- Gives a levelling foot its thread in the base of a plasma etcher's frame.
- Foot: upright M10 x 1.5 spindle, 46 mm of thread. It is turned to level the unit and must be able to pass right through.
- Heights from the underside of the frame's foot plate: steel plate 0 to 5 mm, bottom wall of a steel tube sill 5 to 6.5 mm, hollow sill above that up to 83.5 mm. Plate and wall can be bored to suit.
- The spindle's axis is 7.5 mm from the inner face of the sill's side wall.
- Nothing may stand below the plate, where the foot's hexagon turns.
- Load: the unit may weigh 350 kg. On an uneven floor two feet can carry nearly all of it, 1.7 kN each. Separate floor anchors take the pump's crash load.
- The frame is welded, then powder-coated as a whole.
- 120 a year.

The sill's wall is 1.5 mm thick, one turn of an M10 thread, and the 5 mm plate would add only about three more. The foot needs a longer thread than the sheet and plate can give.

I use a plain ring, 15 mm long and tapped right through, which gives ten turns. It starts flush with the plate's underside, so the foot's hexagon stays free, and ends 8.5 mm inside the hollow sill. The open bore lets the spindle rise past it.

The outside is 14 mm. The side wall is 7.5 mm from the axis, so this leaves 0.5 mm beside the bush; 16 mm would not go in. Between thread and outside there are 75 mm² of steel, and 1700 N / 75 mm² = 23 MPa, far below the 235 MPa at which S235 yields.

S235 welds readily to a frame of the same steel. Only the plate's underside can be reached, and a bead on it would stand in the hexagon's way. The plate's hole therefore gets a 2 mm chamfer there; the weld fills it and is ground flush. Along 2 mm of the ring's height it holds on 88 mm², and 1700 N / 88 mm² = 19 MPa in shear, which is little for S235.

The ring is turned from bar and tapped. The weld's heat can pinch the thread and powder would clog it, so an M10 tap is run through after welding, and the thread is plugged for coating.

CAD program (OpenSCAD, mm):

```openscad
// Foot bush.

$fn = 96;

foot_bush_d = 14;
foot_bush_l = 15;
inner = 10;
eps = 0.01;

module ring(outer, inner, z0, z1) {
    translate([0, 0, z0])
        difference() {
            cylinder(d = outer, h = z1 - z0);
            translate([0, 0, -eps])
                cylinder(d = inner, h = z1 - z0 + 2 * eps);
        }
}

ring(foot_bush_d, inner, 0, foot_bush_l);
```
